Each of the drone's two buffer batteries hangs under the hub's lower deck and needs a holder. The pack is a soft-cell block, 136 × 46 × 45 mm and 0.69 kg. Origin: the middle of its top face, x along its length. The deck is 1.2 mm sheet, with holes at x −14 and 64, y ±10; 2.9 × 9.5 mm thread-forming screws come down through them. Two hook-and-loop straps, 20 mm wide, go round pack and holder at x ±30, and are undone to change the pack. A landing reaches 8.5 g. No screw may ever touch the cells. It's needed 80 times a year, for outdoor use, without a mould.

A landing at 8.5 g pulls on the pack with about 58 N, which the two straps carry. The tray only has to locate the pack and pass the pull to four screws. Sintered PA12 suits that, and 80 a year would not pay for a mould.

The tray is a shallow cap over the pack's top: a 2 mm floor, with 2 mm walls that reach 12 mm down and leave 0.5 mm of play. The end walls stop the pack sliding lengthwise. Openings 22 mm wide in the side walls let the straps lie close.

Four bosses, 8.5 mm high, stand off from the deck, so the straps pass between. They also make the screws safe. A screw goes 8.3 mm in, the pilot hole is 9.2 mm deep, and it ends blind, with 1.3 mm of nylon over the cells. Two windows in the floor save weight.

The part in build123d (millimetres):

```python
"""Pack tray. A pocket round the pack's top, whose middle is the origin; the end walls stop it lengthwise."""

from build123d import *

PILOT = 2.3
PACK = (136, 46, 45)
PACK_X = -25
TRAY_T, TRAY_PAD, TRAY_LIP, TRAY_PLAY, TRAY_SCREWS = 2, 8.5, 12, 0.5, tuple((x, y) for x in (-39, 39) for y in (-10, 10))
STRAP_W = 20
PACK_STRAP_X = 30
UP = (Align.CENTER, Align.CENTER, Align.MIN)
DOWN = (Align.CENTER, Align.CENTER, Align.MAX)

length, width = PACK[0] + 2 * TRAY_PLAY, PACK[1] + 2 * TRAY_PLAY
with BuildPart() as tray:
    with BuildSketch(Plane.XY.offset(TRAY_T)):
        RectangleRounded(length + 2 * TRAY_T, width + 2 * TRAY_T, TRAY_T + 1)
    extrude(amount=-TRAY_T - TRAY_LIP)
    Box(length, width, TRAY_LIP, align=DOWN, mode=Mode.SUBTRACT)
    with BuildSketch():  # lightening
        with Locations((PACK_STRAP_X / 6, 0)):
            RectangleRounded(24, PACK[1] - 14, 4)
        with Locations((-PACK[0] / 2 + 14, 0)):
            RectangleRounded(16, PACK[1] - 14, 4)
    extrude(amount=TRAY_T, mode=Mode.SUBTRACT)
    with Locations(*[(x - PACK_X, y) for x, y in TRAY_SCREWS]):
        Cylinder(4, TRAY_T + TRAY_PAD, align=UP)
        with Locations((0, 0, TRAY_T + TRAY_PAD)):  # blind, so that no screw can reach the pack
            Cylinder(PILOT / 2, TRAY_T + TRAY_PAD - 1.3, align=DOWN, mode=Mode.SUBTRACT)
    with GridLocations(2 * PACK_STRAP_X, PACK[1] + 10, 2, 2):  # ways for the straps
        Box(STRAP_W + 2, 10, 3 * TRAY_LIP, mode=Mode.SUBTRACT)

result = tray.part
```
